Each fork of a pallet truck has a bell crank that turns the lift into a pull on a rod. Take the 30 mm crank shaft as datum, y toward the fork tips and z up. The rod's 25 mm pin sits at y 24.2, z 26.0 and pulls toward the tips with 42 kN, or 60 in an overload; a fixed 25 mm chassis pin sits at y −143, z 60 and gives up to 10 kN. Both pins run in bushes of 28 mm outside diameter, 30 long. The rod's fork end has a 31 mm slot and leaves 25 mm of radius round its pin, and the chassis plates stand 32 mm apart. Hubs of 44 mm diameter are joined to both faces round the shaft and pass the torque; on the rod pin's side each is cut flat 15 mm from the shaft's centre, so that the fork end passes. With the forks down the shaft lies 41 mm above the floor. 400 a year.

The lever has three eyes, and its outline is the line drawn taut round them, so there are no inside corners to crack. Radii are 22 mm at the shaft, to match the hubs, 21 at the rod pin, which clears the slot's end, and 24 at the chassis pin. The shaft eye stays 19 mm above the floor.

It is S355, plasma cut, then faced on both sides to 30 mm. Raw plate varies too much for gaps of 31 and 32 mm, and 30 is also the bushes' length.

The rod's eye carries 42,000/(14 × 30) = 100 MPa on average across its bore. The long arm, counting only a 44 mm deep band just outside the hub, sees 10 kN × 133 mm/9,680 mm³ = 137 MPa.

All three bores are cut after the hubs are welded on, since welding would shift them. The shaft sits directly in its 30 mm bore.

CAD program (FreeCAD, mm):

```python
"""Crank lever, drawn where it sits in the truck with the forks down.

The shaft's centre is at y = -190, z = 41, the floor is z = 0, and x = 0 is the middle of the lever's thickness.
"""

import math
import FreeCAD as App
import Part
from FreeCAD import Vector

LIFT = 120
CRANK, LEVER_REACH, CRANK_ARM, LEVER_T, SHAFT_D = (-190, 41), 143, 35.5, 30, 30
HUB_D = 44
ANCHOR = (CRANK[0] - LEVER_REACH, CRANK[1] + LIFT / 2)
CRANK_LEAD = math.radians(43)  # the rod pin's lean from upright toward the fork tips; it helps to keep the forks level all the way up
CRANK_PIN = (CRANK[0] + CRANK_ARM * math.sin(CRANK_LEAD), CRANK[1] + CRANK_ARM * math.cos(CRANK_LEAD))
PIN_D = 25  # the rod's pin and the chassis pin
BUSH_OD = {20: 23, 25: 28, 30: 34}


def belt(x, *circles):
    """The outline drawn taut round circles (y, z, radius) that are listed anticlockwise."""
    def tangent(a, b):
        return math.atan2(b[1] - a[1], b[0] - a[0]) - math.acos((a[2] - b[2]) / math.dist(a[:2], b[:2]))

    def point(c, angle):
        return Vector(x, c[0] + c[2] * math.cos(angle), c[1] + c[2] * math.sin(angle))

    edges = []
    for k, c in enumerate(circles):
        following = circles[(k + 1) % len(circles)]
        start, end = tangent(circles[k - 1], c), tangent(c, following)
        middle = start + (end - start) % math.tau / 2
        edges.append(Part.Arc(point(c, start), point(c, middle), point(c, end)).toShape())
        edges.append(Part.LineSegment(point(c, end), point(following, end)).toShape())
    return Part.Wire(edges)


outline = belt(-LEVER_T / 2, (*CRANK, HUB_D / 2), (*CRANK_PIN, 21), (*ANCHOR, 24))
lever = Part.Face(outline).extrude(Vector(LEVER_T, 0, 0))
for d, spot in ((SHAFT_D, CRANK), (BUSH_OD[PIN_D], CRANK_PIN), (BUSH_OD[PIN_D], ANCHOR)):
    lever = lever.cut(Part.makeCylinder(d / 2, LEVER_T, Vector(-LEVER_T / 2, *spot), Vector(1, 0, 0)))

result = lever
Part.show(result)
```
